Twelve of these a year pass the thrust of a lead nut to a slide in a sewer robot, and let the fitter set the nut's height so that two screws share the load. Heights are from the slide's underside. The bronze nut has an M18 × 1 thread from 23 to 33 and a 21 mm collar just below it. A rubber bellows with a 5 mm cuff grips the collar and 3 mm of the tube. The 12 mm screw rises to 82.7 inside. The slide's lug, from 72 to 80, has a 19.3 mm hole and is clamped by a slotted nut M19 × 1, 3 thick, tightened to 8 N m while the tube is held from above. Grease and air must get in at the top, through an M5 vent plug. The thrust is 425 N at its peak. Outside the bellows it is wet.

The part is round but for its top, so I turn it from 6061, mill a hexagon and hard anodise it.

The lower end has the M18 × 1 thread for the lead nut and a 21 mm seat that continues the nut's collar, so the cuff seals across the joint. Above that the tube is 22 mm across up to 72, where its shoulder bears under the lug. Turning the tube moves it along the lead screw until the shoulder touches; the slotted nut then locks it. 8 N m on M19 makes a clamping force of about 2,100 N, or 24 MPa under the shoulder.

The bore is 13 mm round the 12 mm screw and closes at 84, 1.3 above the screw's highest point. On top stands a hexagon of 10, 4 high, small enough for the M19 nut to pass over. An M5 hole through it takes the vent plug, and grease with the plug out.

The part in CadQuery (millimetres):

```python
"""Screw tube. It is turned by its hexagon to set the lead nut, which is locked in its lower end."""

import math
import cadquery as cq

SCREW_D = 12
SCREW_LENGTH = 83
NUT_SKIRT = 21
NUT_COLLAR = 2
NUT_THREAD = 18
NUT_THREAD_LENGTH = 10
UPPER_CUFF_D = 21
UPPER_CUFF = 5
SLIDE_HEIGHT = 80
SLIDE_LUG = 8
SCREW_TUBE_D = 22
TUBE_THREAD = 19
TUBE_HEXAGON = 10
BREATHER = 5

TUBE_END, TUBE_SHOULDER, BELLOWS_TOP = NUT_SKIRT + NUT_COLLAR, SLIDE_HEIGHT - SLIDE_LUG, NUT_SKIRT + UPPER_CUFF
TUBE_THREAD_END, TUBE_SOCKET_END = TUBE_END + NUT_THREAD_LENGTH + 2, TUBE_END + NUT_THREAD_LENGTH + 5
TUBE_CEILING, TUBE_TOP, TUBE_CREST = SCREW_LENGTH + 1, SCREW_LENGTH + 3, SCREW_LENGTH + 7

tube = (
    cq.Workplane("XY", origin=(0, 0, TUBE_END))
    .circle(UPPER_CUFF_D / 2).extrude(BELLOWS_TOP - TUBE_END)
    .faces(">Z").workplane().circle(SCREW_TUBE_D / 2).extrude(TUBE_SHOULDER - BELLOWS_TOP)
    .faces(">Z").workplane().circle(TUBE_THREAD / 2).extrude(TUBE_TOP - TUBE_SHOULDER)
    .faces(">Z").edges().chamfer(0.6)
    .faces(">Z").workplane().polygon(6, TUBE_HEXAGON / math.cos(math.pi / 6)).extrude(TUBE_CREST - TUBE_TOP)
)
tube = (
    tube
    .faces("<Z").workplane().hole(NUT_THREAD, TUBE_THREAD_END - TUBE_END)
    .faces("<Z").workplane().hole(NUT_THREAD - 1, TUBE_SOCKET_END - TUBE_END)
    .faces("<Z").workplane().hole(SCREW_D + 1, TUBE_CEILING - TUBE_END)
    .faces(">Z").workplane().hole(BREATHER, TUBE_CREST - TUBE_CEILING)  # with the breather out, the screw is greased here
)

result = tube
```
